This is the moving half of a wrist hinge on a hand trainer. It ties the slanting side flange of a sheet-metal hand plate to the wrist axis.

Datum: the wrist axis where it meets the link's inner running face. Figures are outward / forward / up, in mm.

- Flange: its outer face leans 20° from upright, lower edge outward, and is turned 9° to the running face. Two 2 mm pins stand square out of it by 3, at 2.2/25.3/4.7 and 5.2/44.1/4.7; their distance varies by 0.3. M3 screws come through it 4.5 and 14.5 along the line from the first pin, with 4.5 of thread.
- Hinge: a plastic bush, 8 outside and 4 long, and a 13 mm cover that ends flush 7 outward, with 1.4 free under it for a washer or for float.
- Stop: a fixed 3 mm pin, 7.3 behind the axis, enters up to 3.2 deep. Swing 40° each way.
- Loads: 44 N across the link at the hinge, plus 2.9 N m from the stop.
- 300 yearly.

The two faces that matter stand at a compound angle, so the link is milled from solid 6061: the outside first, then the running face, then the slanting seat on a tilted fixture.

The hinge end is a 7 mm plate with a 21 mm boss. A 13.4 mm recess, 2.9 mm deep, takes the 1.5 mm cover and the 1.4 mm below it. An arc groove 3.4 mm wide and deep lets the stop pin travel just over 40° each way.

At the front screw the seat lies about 4.5 mm outward, so a 7 mm plate would leave 2.5 mm for the thread. A 24 mm boss therefore rises to 11.5 mm and gives room for threads 5.3 mm deep. A 13 mm disc on top of it, 1.5 mm high, leaves 2.4 mm over the front screw's hole and brings the link to 13 mm.

The rear pin gets a reamed hole, the front one a 2.65 × 2.05 mm slot, which allows for the 0.3 mm.

Where the seat cuts into the neck, at least 3 × 12 mm remains: (44 × 20 + 2,900) / 72 = 53 MPa.

CAD program (build123d, mm):

```python
"""Hand link A. x points outward, y forward, z up; the brief's datum lies at (47.5, 0, -4)."""

import functools
import math
from build123d import *

RIGHT = 1
FOOT_Z = (10.5, 16)
PIN_D = 2
KNUCKLE_Z = 2
WRIST_Z = -4
PLATE_T, PLATE_REAR, PLATE_HALF = 2, 25, 39
PLATE_Z = KNUCKLE_Z + FOOT_Z[1] + PLATE_T
BEND_R, FLANGE_ANGLE, SPLAY = 3, 70, 9
LINK_SCREWS, LINK_DOWELS = ((-17, 6.5), (-17, 16.5)), ((-17, 2), (-17, 21))  # down and along a flange
DOWEL_SLOT = (2.65, 2.05, 3.5)  # a hand link sits on its rear dowel by a hole, and on its front one by a slot: length, width, depth
HINGE_R = 10.5
BUSH_D = 8
LIMIT_R = 7.3
GROOVE_W = 3.4
GROOVE_DEPTH = 3.4
GROOVE_ARC = (141, 219)
HAND_LINK_X = (47.5, 54.5)
BOSS_Y, BOSS_R, BOSS_X = 35.5, 12, 59
DOWN, UP = (Align.CENTER, Align.CENTER, Align.MAX), (Align.CENTER, Align.CENTER, Align.MIN)


def polar(r, angle, about=(0, 0)):
    return about[0] + r * math.cos(math.radians(angle)), about[1] + r * math.sin(math.radians(angle))


def heading(a, b):
    return math.degrees(math.atan2(b[1] - a[1], b[0] - a[0]))


def outline(*corners):
    """A face through corners (u, v) or (u, v, radius)."""
    points, runs = [Vector(c[0], c[1]) for c in corners], []
    for k, corner in enumerate(corners):
        p, r = points[k], corner[2] if len(corner) > 2 else 0
        a, b = (points[k - 1] - p).normalized(), (points[(k + 1) % len(points)] - p).normalized()
        half = math.acos(max(-1, min(1, a.dot(b)))) / 2
        runs.append([p + a * (r / math.tan(half)), p + (a + b).normalized() * (r / math.sin(half) - r), p + b * (r / math.tan(half))] if r else [p])
    edges = []
    for run, after in zip(runs, runs[1:] + runs[:1]):
        if len(run) > 1:
            edges.append(Edge.make_three_point_arc(*run))
        if (after[0] - run[-1]).length > 1e-6:
            edges.append(Edge.make_line(run[-1], after[0]))
    face = Face(Wire(edges))
    return face if face.normal_at().Z > 0 else -face


def arc_slot(r, start, end, width):
    """A round-ended slot about the origin."""
    mid, h = (start + end) / 2, width / 2
    tips = [polar(h, a + turn, polar(r, a)) for a, turn in ((start, -90), (end, 90))]
    return Face(Wire([
        Edge.make_three_point_arc(*(polar(r + h, a) for a in (start, mid, end))),
        Edge.make_three_point_arc(polar(r + h, end), tips[1], polar(r - h, end)),
        Edge.make_three_point_arc(*(polar(r - h, a) for a in (end, mid, start))),
        Edge.make_three_point_arc(polar(r - h, start), tips[0], polar(r + h, start))]))


def side_plane(x):
    return Plane.YZ.offset(x)


def along(point, way):
    """A place whose z points that way."""
    return Location(Plane(point, z_dir=way))


def for_hand(part, side):
    return part if side == RIGHT else mirror(part, Plane.YZ)


def bend_frame(flank):
    """On the axis of a bend of the hand plate, at its rear edge; flank is 1 at +x and -1 at -x."""
    return Pos(flank * PLATE_HALF, PLATE_REAR, PLATE_Z - PLATE_T - BEND_R) * Rot(0, 0, -flank * SPLAY)


def flange_frame(flank):
    """On a flange's outer face, where it leaves the bend: z outward, y forward."""
    return bend_frame(flank) * Rot(0, flank * FLANGE_ANGLE, 0) * Pos(0, 0, BEND_R + PLATE_T)


def on_flange(flank, point, z=0):
    return flange_frame(flank) * Pos(-flank * point[0], point[1], z)


PITCH = {2: 0.4, 2.5: 0.45, 3: 0.5, 4: 0.7}


def tapped(d, depth):
    """A blind tapped hole along +z, with the drill's run-out and point."""
    core, floor = (d - PITCH[d]) / 2, depth + 1.6 * PITCH[d]
    return Solid.revolve(Plane.XZ * outline((0, 0), (d / 2, 0), (d / 2, depth), (core, depth), (core, floor), (0, floor + core * math.tan(math.radians(20)))), 360, Axis.Z)


def reamed(d, depth):
    """A blind hole along +z, with the drill's point."""
    return Solid.revolve(Plane.XZ * outline((0, 0), (d / 2, 0), (d / 2, depth), (0, depth + d / 2 * math.tan(math.radians(20)))), 360, Axis.Z)


COVER_D = 13
COVER_RECESS = 2.9
LINK_EDGE = 1.5
LINK_NECK = 7.5
DOWEL_SEAT = 3.8
SEAT_THREAD = 5.3
COVER_SEAT = COVER_D + 0.4
SEAT_FROM = -3.5


def link_side(far_y, far_r):
    """A wrist link from the side: the hinge's boss, a waist, and a second boss."""
    s = math.copysign(1, far_y)
    with BuildSketch() as shape:
        Circle(HINGE_R)
        with Locations((far_y, 0)):
            Circle(far_r)
        add(outline((0, -LINK_NECK), (far_y, -LINK_NECK), (far_y, LINK_NECK), (0, LINK_NECK)))
        fillet([v for v in shape.vertices() if abs(abs(v.Y) - LINK_NECK) < 1e-4 and 0 < s * v.X < s * far_y], 8)
    return shape.sketch


@functools.cache
def make_hand_link(flank):
    """Sits on a flange of the hand plate; flank 1 lies at +x."""
    inner, outer = HAND_LINK_X
    with BuildPart() as link:
        with BuildSketch(side_plane(inner)):
            add(Pos(0, WRIST_Z) * Rot(0, 0, heading((0, WRIST_Z), (BOSS_Y, 0))) * link_side(math.hypot(BOSS_Y, WRIST_Z), BOSS_R - 0.1))
        extrude(amount=outer - inner)
        fillet(link.faces().sort_by(Axis.X)[-1].edges(), LINK_EDGE)
        with BuildPart(mode=Mode.PRIVATE) as boss:
            with BuildSketch(side_plane(inner - 4)):
                with Locations((BOSS_Y, 0)):
                    Circle(BOSS_R)
            extrude(amount=BOSS_X - inner + 4)
            fillet(boss.faces().sort_by(Axis.X)[-1].edges(), 3)
            with Locations(along((BOSS_X, BOSS_Y, 0), (1, 0, 0))):
                Cylinder(6.5, 1.5, align=UP)
        add(boss.part)
        with Locations(flange_frame(1) * Pos(15, SEAT_FROM + 32, 0)):
            Box(60, 64, 25, align=DOWN, mode=Mode.SUBTRACT)
        with Locations(along((outer, 0, WRIST_Z), (1, 0, 0))):
            CounterBoreHole(BUSH_D / 2, COVER_SEAT / 2, COVER_RECESS, 10)
        with BuildSketch(side_plane(inner)):
            add(Pos(0, WRIST_Z) * arc_slot(LIMIT_R, *GROOVE_ARC, GROOVE_W))
        extrude(amount=GROOVE_DEPTH, mode=Mode.SUBTRACT)
        with Locations(*[on_flange(1, p) for p in LINK_SCREWS]):
            add(tapped(3, SEAT_THREAD), mode=Mode.SUBTRACT)
        with Locations(on_flange(1, LINK_DOWELS[0])):
            add(reamed(PIN_D, DOWEL_SEAT), mode=Mode.SUBTRACT)
        with BuildSketch(Plane(on_flange(1, LINK_DOWELS[1]))):
            SlotOverall(*DOWEL_SLOT[:2], rotation=90)
        extrude(amount=DOWEL_SLOT[2], mode=Mode.SUBTRACT)
    return for_hand(link.part, flank)


result = make_hand_link(1)
```
